Cables hang in front of a robot trolley's column and need a cover. Datum: the arm's upright axis; heights from the floor.

The column is a box, 120 wide, from 1 to 81 mm behind the axis. It has M6 threads in both sides, 57 behind the axis, at heights 585 and 913. The cables come down 5 mm ahead of the axis and hang in loops before the box. A top plate's underside lies at 999. At the bottom the cover passes through a deck, 479 to 485, whose opening is a half round of radius 65 about the axis that runs straight back; a foam strip in it, 4.3 thick, has to seal on the cover.

Spare pendant cable is wound over two posts on the column's back, at heights 590 and 750 and 28 long. The cover should keep the turns from slipping off sideways. Coolant drips on it. It won't fit our deburring drum.

One sheet can do all of this: 2 mm DC01, laser-cut flat, rolled to a half round and powder coated. An open U slips over the box and needs no seam at the front.

Its inside is 120 mm wide, a half round of radius 60 about the axis that runs on straight to the column's back, which leaves the space before the box to the cables. The outside radius of 62 leaves 3 mm to the deck's opening, so the 4.3 mm foam is squeezed by 1.3 mm. The sheet runs from 470 to 998.5 mm: the foam has metal behind its full height, and the top stays 0.5 mm clear of the plate.

Two ears, 198 mm tall, continue the sides 37 mm past the column's back and stand beside the wound cable. Each has two slots of 24 × 7 mm. The holes for the M6 screws are 7 mm. Edges are broken 0.3 mm by hand before rolling.

The model, in build123d:

```python
"""Column skin. The origin lies on the floor, 213 ahead of the arm's axis; y runs backward and z up."""

from build123d import *

HAND_BREAK = 0.3
DECK_Z = 485
DECK_T = 6
COLUMN_Y, COLUMN_BACK, SKIN_T = 213, 294, 2
CORE_W = 120
EAR_Z, EAR_Y, EAR_R, EAR_SLOT_Y, EAR_SLOT_IN, EAR_SLOT = (582, 780), 331, 14, 320, 26, (24, 7)
KNOB_Y, KNOB_Z, KNOB_HOLE = 270, (585, 913), 7
TOP_Z = 1011
TOP_T = 12
DECK_UNDER = DECK_Z - DECK_T
TOP_UNDER = TOP_Z - TOP_T
SKIN_Z = (DECK_UNDER - 9, TOP_UNDER - 0.5)


def cut_edges(sheet, thickness):
    """The edges round the two broad sides of a bent sheet."""
    edges = [edge for face in sheet.faces() if face.area > thickness * face.outer_wire().length for edge in face.edges()]
    return [edge for edge in edges if edges.count(edge) == 1]


CORE_SIDES = [Pos(way * CORE_W / 2, 0, 0) * Rot(0, way * 90, 0) for way in (1, -1)]
KNOB_SPOTS = [Pos(0, KNOB_Y, z) * side for z in KNOB_Z for side in CORE_SIDES]


def column_outline(radius, back):
    """A half round about the arm's axis that runs on straight to the back."""
    with BuildSketch() as sketch:
        with Locations((0, COLUMN_Y)):
            Circle(radius)
            Rectangle(2 * radius, back - COLUMN_Y, align=(Align.CENTER, Align.MIN))
    return sketch.sketch


def ear_outline():
    with BuildSketch() as ear:
        with Locations((COLUMN_BACK, EAR_Z[0])):
            Rectangle(EAR_Y - COLUMN_BACK, EAR_Z[1] - EAR_Z[0], align=Align.MIN)
        fillet(ear.vertices().group_by(Axis.X)[-1], EAR_R)
        with Locations((EAR_SLOT_Y, EAR_Z[0] + EAR_SLOT_IN), (EAR_SLOT_Y, EAR_Z[1] - EAR_SLOT_IN)):
            SlotOverall(*EAR_SLOT, rotation=90, mode=Mode.SUBTRACT)
    return ear.sketch


with BuildPart() as skin:
    with BuildSketch(Plane.XY.offset(SKIN_Z[0])):
        add(column_outline(CORE_W / 2 + SKIN_T, COLUMN_BACK))
        add(column_outline(CORE_W / 2, COLUMN_BACK), mode=Mode.SUBTRACT)
    extrude(amount=SKIN_Z[1] - SKIN_Z[0])
    for x in (CORE_W / 2, -CORE_W / 2 - SKIN_T):
        extrude(Plane.YZ.offset(x) * ear_outline(), SKIN_T)
    chamfer(cut_edges(skin.part, SKIN_T), HAND_BREAK)
    with Locations(KNOB_SPOTS):
        Hole(KNOB_HOLE / 2, 4)

result = skin.part
```
